Lifting and mooring eyes on a boat's thin deck need something underneath to hold them; 48 places a year. Each eye is a stainless M8 eye bolt with a 13 mm shank, rated for 1.4 kN, and it goes through 4 mm of plastic deck that is flat around it. Measured from the bolt's axis, the tightest place leaves 25 mm to the hull's side and 38 mm to the transom. Salt water gets into everything, and a loose nut under there would be awkward to hold once the deck is on.

I want the eye to screw in from above, so the backing itself carries the thread. After the deck, 9 mm of the shank is left; a 10 mm plate uses all of it and keeps the tip from standing out below. In 6061 the thread sees about 1,400 / (π × 8 × 9 × 0.5) = 12 MPa.

The deck is the weaker side. A plate 72 × 48 mm nearly fills the room and spreads the pull to 0.4 MPa, and the skin around its edge is sheared at under 2 MPa. Its corners are rounded to 16 mm, which keeps them off the hull's side where that runs in and spares the deck a sharp corner.

It is cut from plate and tapped, and the eye is bedded in sealant against the salt. The plate is bonded under the deck, so it stays put when the eye is taken out.

CAD program (CadQuery, mm):

```python
"""Eye backing."""

import cadquery as cq

EYE_BACKING = (72, 48, 10)


def backing(wide, long, t, r, places, d):
    return (
        cq.Workplane("XY")
        .box(wide, long, t, centered=(True, True, False))
        .edges("|Z")
        .fillet(r)
        .faces(">Z")
        .workplane(origin=(0, 0, t))
        .pushPoints(places)
        .hole(d)
    )


result = backing(*EYE_BACKING, 16, [(0, 0)], 8)
```
